A strain-wave reducer in a robot's hand is driven through a gear on its hollow input. That gear is your part.

Take the end face of the input as zero, up positive. The input is 27 mm in outside diameter, with six M3 threads on a 20.5 mm circle in its end. A 12 mm tube runs up through its 14 mm bore and turns separately. The mating pinion has 28 teeth of module 1 with 20° flanks, 9 mm wide, centred on zero at 36 mm from the axis.

The chamber's roof is 8 mm above zero, the reducer's case 6 mm below, and the side wall 24.5 mm from the axis. The pinion delivers up to 0.96 N m in both directions, and your gear turns at up to 3,330 rpm, in grease. Teeth can be hobbed and hardened here, not ground. 400 pieces a year.

Centres of 36 mm with a 28-tooth pinion give 44 teeth and a tip diameter of 46 mm, 1.5 mm clear of the wall.

Height is the scarce dimension. The gear therefore drops over the input like a cap: 4 mm of its 8 mm width lies below the end face, bored to 27 mm to centre it, and a 4 mm web lies above. M3 heads add 3 mm, which leaves 1 mm to the roof. Below, 2 mm stay free to the reducer's case. The 14 mm bore in the web clears the tube by 1 mm a side.

Tooth force is only 0.96 N m / 0.014 m = 69 N, but it reverses constantly. So the gear is 16MnCr5, turned, hobbed and case hardened. The pilot is ground afterwards, as it decides how true the teeth run.

The part in FreeCAD (millimetres):

```python
"""J6 gear."""

import math
import FreeCAD as App
import Part
from FreeCAD import Vector

CLEAR = {3: 3.4, 4: 4.5, 5: 5.5, 6: 6.6, 8: 9, 10: 11, 16: 18}

# hub of the wave gear
BORE = 14
HUB = 27
HUB_CIRCLE = 20.5
HUB_SCREWS = 6

MODULE = 1
TEETH = 44
WIDTH = 8
BACKLASH = 0.08  # the flanks stay as hobbed and hardened, for want of a gear grinder

J6_GEAR_WEB = 4
EDGE = 0.3  # chamfer of the outer corners

ORIGIN = Vector(0, 0, 0)
AXIS = Vector(0, 0, 1)


def polar(radius, angle, z=0):
    return Vector(radius * math.cos(math.radians(angle)), radius * math.sin(math.radians(angle)), z)


def turned(profile):
    """A solid of revolution about Z through (radius, z)."""
    points = [Vector(r, 0, z) for r, z in profile]
    return Part.Face(Part.makePolygon(points + points[:1])).revolve(ORIGIN, AXIS, 360)


def involute(angle):
    return math.tan(angle) - angle


def flank_angle(radius):
    """Half the angle of an involute tooth of 20 degrees at that radius."""
    base = MODULE * TEETH / 2 * math.cos(math.radians(20))
    return math.degrees((math.pi / 2 - BACKLASH / MODULE) / TEETH + involute(math.radians(20)) - involute(math.acos(min(base / radius, 1))))


def tooth_gaps(low, high):
    """The gaps between the teeth; a tooth stands on +X."""
    pitch = MODULE * TEETH / 2
    root, beyond = pitch - 1.25 * MODULE, pitch + 1.2 * MODULE
    start = max(pitch * math.cos(math.radians(20)), root + 0.1)
    radii = (root, start, (start + beyond) / 2, beyond)
    left, right = [[polar(r, side * (180 / TEETH - flank_angle(r)), low) for r in radii] for side in (1, -1)]
    outline = Part.Wire([
        Part.makeLine(left[0], right[0]),
        Part.makeLine(right[0], right[1]),
        Part.Arc(right[1], right[2], right[3]).toShape(),
        Part.makeLine(right[3], left[3]),
        Part.Arc(left[3], left[2], left[1]).toShape(),
        Part.makeLine(left[1], left[0]),
    ])
    gap = Part.Face(outline).extrude(Vector(0, 0, high - low))
    return [gap.rotated(ORIGIN, AXIS, (180 + 360 * k) / TEETH) for k in range(TEETH)]


bottom = J6_GEAR_WEB - WIDTH
tip = MODULE * (TEETH + 2) / 2

blank = turned([
    (tip - EDGE, bottom),
    (tip, bottom + EDGE),
    (tip, J6_GEAR_WEB - EDGE),
    (tip - EDGE, J6_GEAR_WEB),
    (BORE / 2 + EDGE, J6_GEAR_WEB),
    (BORE / 2, J6_GEAR_WEB - EDGE),
    (BORE / 2, EDGE),
    (BORE / 2 + EDGE, 0),
    (HUB / 2, 0),
    (HUB / 2, bottom + EDGE),
    (HUB / 2 + EDGE, bottom),
])
# the seam of the turned faces lies in a gap, so that every tooth tip stays whole
blank.rotate(ORIGIN, AXIS, 180 / TEETH)

holes = [
    Part.makeCylinder(CLEAR[3] / 2, J6_GEAR_WEB + 2, polar(HUB_CIRCLE / 2, 360 * k / HUB_SCREWS, -1))
    for k in range(HUB_SCREWS)
]

gear = blank.cut(holes)
gear = gear.cut(tooth_gaps(bottom - 1, J6_GEAR_WEB + 1))

result = gear
Part.show(result)
```
